In a handheld dispenser, this cross wall above the syringe's flange takes 45 N upward when filling stalls and 45 N downward when the carriage runs onto its lower stop. Datum is the syringe axis and the flange's upper face (flange 24 mm): housing grooves hold the wall's sides from 13.1 mm off centre, their upper faces 3.9 mm above the flange, in a space 28.4 mm wide; these upper faces end 6.8 mm in front of the axis, and from 8.5 mm behind it two housing ribs, 4.7 mm up and from 7.1 mm off centre, back the wall through its 0.8 mm board; two 2.5 mm guide rods end 3.8 mm up, 6.5 mm in front of the axis, 7 mm either side; the carriage must stop on the rods' line at 11.2 mm. A circuit board lies on top, with four switches (3.5 × 2.2 mm) reaching down at 8.9 mm in front, 2.6 either side, and 7 mm behind, 7.2 either side. Its six solder joints stand out below, 11.3 mm to the left seen from the front, 1.6 mm apart from 4.5 mm in front to 3.5 mm behind. Two springs, 3.4 mm wide, are riveted beneath at 9.8 mm in front, 10.5 either side, and run 21 mm back; the piston and a 7.5 mm lock toe enter from behind. 8,000 a year.

Piston and lock come in from behind, so the wall is a horseshoe with a slot 8.3 mm wide. It is moulded in PBT-GF30 for stiffness, since the slot leaves only a bridge in front. All its features lie along one pull, so the mould needs no slides.

The plate is 2.3 mm thick. A rail, 1.5 wide, stands 1.35 mm below it on either side of the slot and round the front. It ends 0.15 mm above the flange, takes the pull of filling, keeps the flange from rocking and stiffens the bridge. It also leaves the springs a free strip outside it.

Two sockets rise 7.4 mm round the rods. Their bores taper from about 0.13 to 0.05 mm of clearance on each side, which guides the rods in and then holds them in place. The sockets' ends, about 10 mm² each, are the carriage's stop. Windows of 5 × 3.4 mm let the switches through, and one shallow pocket, 10 × 2 mm and 1 mm deep, gives room for the board's six solder joints.

CAD program (build123d, mm):

```python
"""Abutment. The wall over the flange; Z points down, toward the syringe, from the wall's upper face, 3.8 mm above the flange.
X points to the back; the syringe's axis is at X = 26, Y = 0."""

from build123d import *

LENGTH = 180
DEPTH = 43
GRIP_W = 32
REAR_R = 11
WALL = 1.8
RIB_DRAFT = 0.6
SKIRT_X = 173.3
SIDES = (1, -1)
CODE_PITCH = 1.6
AXIS_Y = 26
PLATE_T = 2.2
FLANGE_T = 3
FLANGE_PLAY = 0.15
ANVIL_X = 162.8
ABUTMENT_T, ABUTMENT_Y, PRONG_END, STEM_SLOT, PAD_Z, PAD_W, PAD_END = 2.3, 13, 37.6, 8.3, 7.8, 1.5, 29.5
ABUTMENT_X, FLANGE_X = SKIRT_X - ABUTMENT_T, LENGTH - PLATE_T - FLANGE_T
CODE_SWITCHES = [(17.1, -2.6), (17.1, 2.6), (33, 7.2), (33, -7.2)]
CODE_LEADS = [k - 2.5 for k in range(6)]
CODE_WIRES = [(25.5 + k * CODE_PITCH, -11.3) for k in CODE_LEADS]
RIVET_Y = 16.2
RIVET_Z = 10.5
RIVET_HOLE = 1.6
OVERRUN = 0.8
ROD_D = 2.5
ROD_Y = 19.5
ROD_Z = 7


def seat_outline(half, front, back, slot):
    """A horseshoe round the piston, its back corners rounded to suit the housing; X toward the back."""
    with BuildSketch() as horseshoe:
        with Locations((front, 0)):
            Rectangle(DEPTH - WALL - 0.3 - front, 2 * half, align=(Align.MIN, Align.CENTER))
        fillet(vertices().group_by(Axis.X)[-1], REAR_R - WALL - 0.1)
        with Locations((back, 0)):
            Rectangle(9, 40, align=(Align.MIN, Align.CENTER), mode=Mode.SUBTRACT)
        with Locations((AXIS_Y + 10, 0)):
            SlotCenterToCenter(20, slot, mode=Mode.SUBTRACT)
    return horseshoe.sketch


lift = FLANGE_X - FLANGE_PLAY - ABUTMENT_X
with BuildPart() as abutment:
    extrude(seat_outline(GRIP_W / 2 - WALL - 0.3, ABUTMENT_Y, PRONG_END, STEM_SLOT), amount=ABUTMENT_T)
    with BuildSketch(Plane.XY.offset(ABUTMENT_T)):  # a rail that takes the flange while filling, keeps it from rocking and stiffens the bridge
        with Locations((ABUTMENT_Y, 0)):
            Rectangle(PAD_END - ABUTMENT_Y, 2 * PAD_Z + PAD_W, align=(Align.MIN, Align.CENTER))
        with Locations((ABUTMENT_Y + PAD_W, 0)):
            RectangleRounded(PAD_END, 2 * PAD_Z - PAD_W, 1.5, align=(Align.MIN, Align.CENTER), mode=Mode.SUBTRACT)
    extrude(amount=lift - ABUTMENT_T)
    chamfer(abutment.edges().group_by(Axis.Z)[-1].group_by(Axis.X)[-1], 1.1)
    with BuildSketch():  # rod sockets, and lower stop of the carriage
        with Locations(*[(ROD_Y, s * ROD_Z) for s in SIDES]):
            Circle(ROD_D / 2 + 1.1)
    extrude(amount=ANVIL_X + OVERRUN - ABUTMENT_X, taper=RIB_DRAFT)
    with Locations(*[(ROD_Y, s * ROD_Z, 0.8) for s in SIDES]):
        Cone(ROD_D / 2 + 0.14, ROD_D / 2 + 0.05, 9, align=(Align.CENTER, Align.CENTER, Align.MAX), mode=Mode.SUBTRACT)
    with BuildSketch():
        with Locations(*CODE_SWITCHES):
            RectangleRounded(5, 3.4, 0.8)
    extrude(amount=ABUTMENT_T, mode=Mode.SUBTRACT)
    with Locations(*[(RIVET_Y, s * RIVET_Z) for s in SIDES]):
        Hole(RIVET_HOLE / 2)
    with Locations(*CODE_WIRES):  # room for the solder joints
        Box(2, 2, 2, mode=Mode.SUBTRACT)

result = abutment.part
```
